A drone's landing cameras sit in a bar ahead of and below its frame. Two of these struts hold the bar.

Take the rear frame screw, at the frame's underside, as the origin. Seen from above, each strut splays outward, 31° from straight ahead; "forward" below means along the strut.

- Frame: flat underside, with M3 screws from below at 0 and 10 mm forward.
- Bar: flat top, 41.5 mm below the frame and parallel to it, with an M3 thread 77 mm forward. Its screw goes in from above.
- The strut passes a hull window 19 mm wide.
- The bar weighs about 0.1 kg. In a 3 g landing each strut carries 1.5 N at its front end.
- The cameras measure distance, so the bar must keep its angle to the frame and not tremble.
- Rain, -15 to 45 °C.
- 1,000 a year, the same piece left and right.

The load is small: 1.5 N x 77 mm is 0.12 N m, or 12 N at the frame screws. Stiffness and true faces matter, so I mill the strut from 6061. A bent sheet bracket would be cheaper but would twist more and hold its angles less well.

The outline lies in one plane, 10 mm thick, and is cut from plate. That thickness resists sideways tremble and leaves room in the 19 mm window. A head 12 mm deep takes both frame screws; a sloping limb runs down to a 5 mm toe with the bar's screw hole. The toe is thin and open above, so a key reaches that screw.

A 7 mm slot through the limb removes metal near its middle line, where it adds least to bending stiffness, and leaves strips of 3 to 4 mm. The piece is symmetrical about its mid-plane, so it fits either side. All three holes are 3.4 mm, for M3.

CAD program (build123d, mm):

```python
"""Camera strut."""

import math
from functools import cache
from build123d import *

M3_CLEAR = 3.4
ARM_Z = 332
PLATE_T, FRAME_HALF = 1.5, 17
LOWER_Z = ARM_Z - FRAME_HALF - PLATE_T
CAMERA_AT = (240, 0, 272)
STRUT_T = 10
STRUT_SCREWS = (0, 10)
STRUT_FOOT = 77
STRUT_TOE = 5


def rounded(corners, z=0):
    """A face through corners (x, y, radius)."""
    points, ends = [Vector(x, y, z) for x, y, _ in corners], []
    for k, (point, (*_, radius)) in enumerate(zip(points, corners)):
        back, on = (points[k - 1] - point).normalized(), (points[(k + 1) % len(points)] - point).normalized()
        half = math.acos(back.dot(on)) / 2
        run = radius / math.tan(half)
        ends.append((point + back * run, point + (back + on).normalized() * (radius / math.sin(half) - radius), point + on * run))
    arcs = [Edge.make_three_point_arc(*end) for end in ends if (end[0] - end[2]).length > 1e-6]
    lines = [Edge.make_line(ends[k - 1][2], end[0]) for k, end in enumerate(ends) if (ends[k - 1][2] - end[0]).length > 1e-6]
    return Face(Wire(arcs + lines))


STRUT_DROP, STRUT_HEAD = LOWER_Z - CAMERA_AT[2], 12
STRUT_WINDOW = ((29, -13.5), (52, -30), 7)


def strut_outline():
    return rounded([(-5, 0, 1), (-5, -STRUT_HEAD, 2), (15, -STRUT_HEAD, 8), (STRUT_FOOT - 20, -STRUT_DROP, 4), (STRUT_FOOT + 6, -STRUT_DROP, 1), (STRUT_FOOT + 6, STRUT_TOE - STRUT_DROP, 1),
                    (STRUT_FOOT - 5, STRUT_TOE - STRUT_DROP, 4), (24, 0, 8)])


@cache
def make_camera_strut():
    """Its mid-plane is the xy plane: x along it, y up to the frame."""
    (x0, y0), (x1, y1), wide = STRUT_WINDOW
    with BuildPart() as strut:
        with BuildSketch():
            add(strut_outline())
            SlotCenterPoint(((x0 + x1) / 2, (y0 + y1) / 2), (x1, y1), wide, mode=Mode.SUBTRACT)
        extrude(amount=STRUT_T / 2, both=True)
        with Locations(*[Location((x, 0, 0), (-90, 0, 0)) for x in STRUT_SCREWS]):
            Hole(M3_CLEAR / 2, STRUT_HEAD + 1)
        with Locations(Location((STRUT_FOOT, STRUT_TOE - STRUT_DROP, 0), (-90, 0, 0))):
            Hole(M3_CLEAR / 2, STRUT_TOE + 1)
    return strut.part


result = make_camera_strut()
```
